- Closes the right side of a robot's shoulder after the upper arm is in, and holds the arm's second bearing.
- Datum: the arm's pivot axis, J2; y runs outward from mid-width.
- It bolts to the shoulder's face at y 70. Six M6 threads stand 61 mm from the motor axis, which is 150 mm from J2 on a line 55° below rearward; their angles are −167, −127, −51, −19, 13 and 57°. A 6 mm dowel at −3° stands 8 mm proud.
- Bearing: 60 × 78 × 10 mm, from y 70, free to float 0.5 mm. Load up to 3.5 kN across the axis.
- Cables come out below the motor axis, about 44 mm under it, and return through J2. They make a bundle 30 mm across, which twists as the robot moves. Motor plugs must be reachable.
- On the outside: a cover (ends of 75 mm radius round both axes, hollow sides of 140, M4 at 3 and 150 along, ±69 across), a sensor board (two M3, 40 mm apart), a cable tie plate (two M4, 34 mm apart; strap slots 16 mm apart) and an M4 earth screw.
- 600 a year.

This is a flat plate whose worth lies in one bearing seat and its faces, so I mill it from 6061-T6.

It is 14 mm thick. The 78 mm seat takes 10.5 mm of that, which gives the bearing its float, and a 3.5 mm lip with a 72 mm hole keeps it in. At 3.5 kN the seat sees 3,500 / (78 × 10) = 4.5 MPa.

The arm's other bearing already fixes the axis, so the plate must not fight it. The six screws have clearance, and the dowel lies in a slot 9 × 6.03 mm that points at J2. The bearing centres the plate and the dowel only stops it turning.

The outline follows the cover's rim. A round window of 45 mm radius opens over the motor's end, with a leg 40 mm wide below it for the cables. A shallow groove under the tie plate lets the strap pass.

The 30 mm bundle twists in the 40 mm leg with only 5 mm on each side, so sharp edges could chafe live cables. The outer edges of the window and of the 72 mm hole are therefore rounded to 2.5 mm, which leaves 1 mm of the lip's bore straight. The two corners where the leg meets the round window have a radius of 6 mm. The shoulder's own window lies right behind, so I ask its designer for the same two corners.

CAD program (FreeCAD, mm):

```python
"""Shoulder cheek."""

import math

import FreeCAD as App
import Part
from FreeCAD import Vector

LEAD = 0.5  # lead-in chamfer of bores and spigots
PLAY = 0.03
FLOAT = 0.5  # end play of a bearing that only supports
CABLE_EDGE = 2.5  # the least radius of an edge that the harness meets
CLEARANCE = {3: 3.4, 4: 4.5, 5: 5.5, 6: 6.6, 8: 9, 12: 13.5}
COUNTERBORE = {3: 6.5, 4: 8, 5: 10, 6: 11}
SHOULDER_LOBE, SHOULDER_PITCH, SHOULDER_WAIST, SHOULDER_SLANT = 75, 150, 140, -55
SHOULDER_IN = 70
SHOULDER_OUT = 84
SHOULDER_COVER_SCREWS = [(a, b) for a in (3, 150) for b in (-69, 69)]
J2_BEARING = (60, 78, 10)
GYRO_BOARD = (48, 26)
TIE_PLATE = (20, 44, 2)
TIE_WAY = (24, 9, 2)
EARTH_AT = {"shoulder": (92, -18)}


def polar(r, degrees, about=(0, 0)):
    return about[0] + r * math.cos(math.radians(degrees)), about[1] + r * math.sin(math.radians(degrees))


def slanted(spots, degrees, about=(0, 0)):
    """Spots given along and across a line that leaves `about` at that angle."""
    return [polar(b, degrees + 90, polar(a, degrees, about)) for a, b in spots]


def line(*points):
    return Part.LineSegment(*(Vector(x, 0, z) for x, z in points)).toShape()


def arc(*points):
    return Part.Arc(*(Vector(x, 0, z) for x, z in points)).toShape()


def slots(long, wide, spot, angle=0):
    a, r = (long - wide) / 2, wide / 2
    p = slanted([(-a, -r), (a, -r), (a + r, 0), (a, r), (-a, r), (-a - r, 0)], angle, spot)
    return Part.Face(Part.Wire([line(p[0], p[1]), arc(p[1], p[2], p[3]), line(p[3], p[4]), arc(p[4], p[5], p[0])]))


def kidney(r, pitch, waist, angle):
    """Two lobes along a line at that angle, joined by hollow arcs."""
    half = math.sqrt((r + waist) ** 2 - (pitch / 2) ** 2)
    a, b = pitch / 2 * r / (r + waist), half * r / (r + waist)
    p = slanted([
        (a, b), (-r, 0), (a, -b), (pitch / 2, waist - half),
        (pitch - a, -b), (pitch + r, 0), (pitch - a, b), (pitch / 2, half - waist),
    ], angle)
    return Part.Face(Part.Wire([
        arc(p[0], p[1], p[2]),
        arc(p[2], p[3], p[4]),
        arc(p[4], p[5], p[6]),
        arc(p[6], p[7], p[0]),
    ]))


def along_y(sketch, y0, y1):
    return sketch.translated(Vector(0, y0, 0)).extrude(Vector(0, y1 - y0, 0))


def seat(y, d, deep):
    """A bore with its lead-in."""
    lead_in = Part.makeCone(d / 2 + LEAD, d / 2, LEAD, Vector(0, y, 0), Vector(0, 1, 0))
    return lead_in.fuse(Part.makeCylinder(d / 2, deep - LEAD, Vector(0, y + LEAD, 0), Vector(0, 1, 0)))


def tapped(spots, d, deep):
    return [Part.makeCylinder(d / 2, deep + 0.5, Vector(x, SHOULDER_OUT + 0.5, z), Vector(0, -1, 0)) for x, z in spots]


def cleared(spots, size, deep, sunk):
    return tapped(spots, CLEARANCE[size], deep + 0.5) + tapped(spots, COUNTERBORE[size], sunk)


J2_MOTOR = polar(SHOULDER_PITCH, SHOULDER_SLANT)


def on_shoulder(spots):
    return slanted(spots, SHOULDER_SLANT)


def cheek_window(r=45, half=20, low=-63, corner=12, blend=6):
    """A round with a leg below it, about the J2 motor."""
    x = half + blend
    z = -math.sqrt((r + blend) ** 2 - x ** 2)
    u, v = x * r / (r + blend), z * r / (r + blend)
    middle = (180 + math.degrees(math.atan2(-z, -x))) / 2
    a, b = half - corner, low + corner
    window = Part.Face(Part.Wire([
        line((-a, low), (a, low)),
        arc((a, low), polar(corner, -45, (a, b)), (half, b)),
        line((half, b), (half, z)),
        arc((half, z), polar(blend, middle, (x, z)), (u, v)),  # the corners where the leg meets the round
        arc((u, v), (0, r), (-u, v)),
        arc((-u, v), polar(blend, 180 - middle, (-x, z)), (-half, z)),
        line((-half, z), (-half, b)),
        arc((-half, b), polar(corner, -135, (-a, b)), (-a, low)),
    ]))
    return window.translated(Vector(J2_MOTOR[0], 0, J2_MOTOR[1]))


SHOULDER_CHEEK_SCREWS = [polar(61, SHOULDER_SLANT + a, J2_MOTOR) for a in (-112, -72, 4, 36, 68, 112)]
SHOULDER_DOWELS = [polar(61, SHOULDER_SLANT + 52, J2_MOTOR)]


def board_spots(size, along, across):
    return [(along + s * (size[0] / 2 - 4), across) for s in (-1, 1)]


def tie_spots(along):
    return [(along, s * (TIE_PLATE[1] / 2 - 5)) for s in (-1, 1)]


SHOULDER_GYRO, SHOULDER_TIE = (76, -40), 72
SHOULDER_CHEEK_HOLES = {
    "screws": cleared(SHOULDER_CHEEK_SCREWS, 6, SHOULDER_OUT - SHOULDER_IN, 6),
    "cover": tapped(on_shoulder(SHOULDER_COVER_SCREWS), 4, 10),
    "gyro": tapped(on_shoulder(board_spots(GYRO_BOARD, *SHOULDER_GYRO)), 3, 9),
    "tie": tapped(on_shoulder(tie_spots(SHOULDER_TIE)), 4, 10),
    "earth": tapped(on_shoulder([EARTH_AT["shoulder"]]), 4, 10),
}


def tie_way(spots):
    (x0, z0), (x1, z1) = spots
    return slots(*TIE_WAY[:2], ((x0 + x1) / 2, (z0 + z1) / 2), angle=math.degrees(math.atan2(z1 - z0, x1 - x0)))


def dowel_slot(spot, d):
    """It points at what centres the piece, a bearing or the first dowel, so that this dowel only clocks it."""
    x, z = spot
    return slots(d + 3, d + PLAY, (x, z), angle=math.degrees(math.atan2(z, x)))


DOWEL_SLOT_DEEP = 8.5


def make_shoulder_cheek():
    """The right cheek of a fork: it closes the fork after the link is in, and holds the second bearing."""
    y0, y1, bearing = SHOULDER_IN, SHOULDER_OUT, J2_BEARING
    cheek = along_y(kidney(SHOULDER_LOBE, SHOULDER_PITCH, SHOULDER_WAIST, SHOULDER_SLANT), y0, y1)
    cheek = cheek.cut(along_y(cheek_window(), y0 - 1, y1 + 1))
    cheek = cheek.cut(seat(y0, bearing[1], bearing[2] + FLOAT))
    opening = bearing[1] / 2 - (bearing[1] - bearing[0]) / 6
    cheek = cheek.cut(Part.makeCylinder(opening, y1 - y0 + 2, Vector(0, y0 - 1, 0), Vector(0, 1, 0)))

    outside = max(cheek.Faces, key=lambda face: face.CenterOfMass.y)  # cables pass both of its openings
    rims = [wire for wire in outside.Wires if not wire.isSame(outside.OuterWire)]
    cheek = cheek.makeFillet(CABLE_EDGE, [edge for rim in rims for edge in rim.Edges])

    cheek = cheek.cut(along_y(dowel_slot(SHOULDER_DOWELS[-1], 6), y0 - 1, y0 + DOWEL_SLOT_DEEP))
    cheek = cheek.cut(along_y(tie_way(on_shoulder(tie_spots(SHOULDER_TIE))), y1 - TIE_WAY[2], y1 + 1))
    for tools in SHOULDER_CHEEK_HOLES.values():
        for tool in tools:
            cheek = cheek.cut(tool)
    return cheek


result = make_shoulder_cheek()
Part.show(result)
```
